When the power fails, the wearer turns a key by 45°, clockwise seen from above, and the jaws of an electric gripper come free. This part turns the key's motion into the pull on a sprung bolt. Its axis is Z, heights count from the drive screw; sizes in mm.
- Plate: z 10.2 to 12.7, with a 4 mm bearing hole on the axis and a curved slot, 2.25 wide, at radius 5.7, to limit the turn. The centres of its round ends lie at 171° and 214°, counted from +X toward +Y.
- Bolt pin: 1.5 across, upright, standing up to z 14.5. At rest its centre is at (4.75, 5). It must move at least 2 toward +X and stay there until the key is turned back. Spring and friction resist with about 10 N.
- Cover: z 17.0 to 18.6, sunk to 18.2 round the key, with a 6.3 mm hole on the axis.
- Key: sits above the cover from z 18.9, and must not slip on its drive.
- 40 a year.

A round disc with one flat does the job. At rest the pin lies against the flat, 4 mm from the axis. Turned 45°, the disc brings its 8 mm radius under the pin and moves it 2.4 mm. The push then points straight through the axis, so the spring cannot turn the cam back, and the bolt stays drawn without a detent.

The disc is 2.5 mm thick and rests on the plate. Below it a 3.96 mm journal runs in the plate's hole; above it a shoulder stops 0.15 mm under the cover, so the cam cannot lift. A 6 mm neck passes through the cover and ends in a tongue 3 mm thick, which drives the key positively.

A pressed 2 mm pin runs in the curved slot and ends the turn both ways. The pin rubs on a narrow line, so I turn the cam from quenched and tempered 42CrMo4, then mill flat and tongue.

CAD program (build123d, mm):

```python
"""Release cam."""

from math import cos, radians, sin
from build123d import *

def polar(r, angle, about=(0, 0)):
    return (about[0] + r * cos(radians(angle)), about[1] + r * sin(radians(angle)))


XY = Plane.XY
XZ = Plane.XZ
CUT = Mode.SUBTRACT
BODY_Z = (-32.9, 18.6)
BODY_WALL = 1.6
CONTROL_Z = 18.9
RELEASE_AT = (72, 2)
UPPER_PLATE = (10.2, 12.7)
TONGUE_HALF = 1.5
TONGUE_TOP = CONTROL_Z + 2.6
BOLT_PIN_X = 76.75
RELEASE_CAM_R = 8
RELEASE_CAM_TOP = 15.2
RELEASE_STOP = (5.7, 215)


def cornered(*points):
    """A polygon sketch through (u, v), with a radius where a third number gives one."""
    with BuildSketch() as sketch:
        with BuildLine():
            Polyline([p[:2] for p in points], close=True)
        make_face()
        for u, v, radius in (p for p in points if len(p) == 3):
            fillet(sketch.vertices().sort_by_distance((u, v, 0))[0], radius)
    return sketch.sketch


def prism(sketch, plane, start, end, mode=Mode.ADD):
    return extrude(plane.offset(start) * sketch, end - start, dir=plane.z_dir, mode=mode)


def block(x0, x1, y0, y1, z0, z1, radius=0, mode=Mode.ADD, plane=XY):
    corner = (radius,) if radius else ()
    return prism(cornered(*((x, y, *corner) for x, y in ((x0, y0), (x1, y0), (x1, y1), (x0, y1)))), plane, z0, z1, mode)


def rods(plane, spots, d, start, end, mode=Mode.ADD):
    with Locations(*(plane.location * Pos(u, v, (start + end) / 2) for u, v in spots)):
        Cylinder(d / 2, abs(end - start), mode=mode)


def holes(plane, spots, d, start=-60, end=60):
    rods(plane, spots, d, start, end, CUT)


def dowel_hole(d):
    """The undersize reamer for a pressed dowel."""
    return round(d - (0.02 if d > 3 else 0.01), 2)


def turned(profile, plane=XY, mode=Mode.ADD):
    """Revolves (radius, height) about the plane's normal."""
    return revolve(plane.location * (XZ * cornered(*profile)), Axis(plane.origin, plane.z_dir), mode=mode)


RELEASE_STOP_PIN = polar(*RELEASE_STOP)

low, high = UPPER_PLATE
with BuildPart() as cam:
    turned([(0, low + 0.1), (1.78, low + 0.1), (1.98, low + 0.3), (1.98, high), (RELEASE_CAM_R, high), (RELEASE_CAM_R, RELEASE_CAM_TOP), (3.9, RELEASE_CAM_TOP),
            (3.9, BODY_Z[1] - BODY_WALL - 0.15), (3, BODY_Z[1] - BODY_WALL - 0.15), (3, TONGUE_TOP), (0, TONGUE_TOP)])
    for side in (1, -1):
        block(*sorted((side * TONGUE_HALF, side * 5)), -5, 5, CONTROL_Z, TONGUE_TOP, mode=CUT)
    block(BOLT_PIN_X - RELEASE_AT[0] - 0.76, 10, -10, 10, high, RELEASE_CAM_TOP, mode=CUT)
    holes(XY, [RELEASE_STOP_PIN], dowel_hole(2))

result = cam.part
```
